- Job: hold a spindle housing in a cutting head and keep the two electrically apart, because the cutter senses the key by contact at low voltage.
- Datum: the spindle's axis and the head's underside, z 0.
- Head: a 27 mm bore, 30 mm long, slit on one side and pinched by an M4 screw.
- Housing: 24 mm outside, running up through the head. Below z -2 it steps out to 27 mm, and this step pushes up against the part.
- Load: 40 N sideways at the cutter's tip, 25 mm below the head. The spindle turns at 10,000 rpm inside its own bearings, so nothing rubs here.
- The cut may wander by only a few hundredths of a millimetre in all.
- Quantity: 1,500 a year.

Only a thin sleeve fits between a 24 mm housing and a 27 mm bore. It has to insulate and still be stiff. Acetal does both and turns cleanly from bar.

The wall is 1.48 mm. The 40 N acts 40 mm below the middle of the bore, a moment of 1.6 N m. Over 30 mm of length that presses the wall with about 0.5 MPa at its ends, which squeezes it by less than 0.001 mm.

The bore is 0.06 mm under the housing's size, so the sleeve stays on it while the pair is pushed up into the head. But the housing also stretches the sleeve's outside: one of 27 mm swells to about 27.06 mm, which is 0.06 mm too big for the head's bore. So the outside above the collar is 26.9 mm: on the housing it measures about 26.96 mm, and slides in with 0.04 mm to spare. The pinch screw then closes the slit bore round both.

A collar 30 mm across and 2 mm thick keeps the housing's step off the head's underside and sets its height. Chamfers at the bore's mouth and the upper end lead the parts together. Acetal creeps under a steady squeeze, so the pinch screw's hold after months in a hot van is to be tested.

The model, in CadQuery:

```python
"""Spindle insulator, round the spindle's axis. The head's underside, the brief's z 0, lies at z 229 here."""

import cadquery as cq

GRIP = 0.06  # of the sleeve on the housing, across the diameter
HEAD_LOW = 229
HEAD_TOP = 259
HOUSING_D = 24
SLEEVE_D = 27  # of the head's bore
EASE = 0.1  # of the sleeve's outside under that bore, as the housing stretches it by about 0.06
COLLAR = 2


def spin(profile):
    """Revolves a profile of (diameter, z) about z."""
    points = [(diameter / 2, z) for diameter, z in profile]
    return cq.Workplane("XZ").polyline(points).close().revolve(360, (0, 0, 0), (0, 1, 0))


def insulator_profile(bore, d):
    low = HEAD_LOW - COLLAR
    return [(d + 3, low), (d + 3, HEAD_LOW), (d - EASE, HEAD_LOW), (d - EASE, HEAD_TOP - 0.4), (d - EASE - 0.8, HEAD_TOP)], [(bore + 1, low), (bore - GRIP, low + 0.5), (bore - GRIP, HEAD_TOP)]


bore = HOUSING_D
d = SLEEVE_D

outside, inside = insulator_profile(bore, d)
sleeve = spin(outside + inside[::-1])

result = sleeve
```
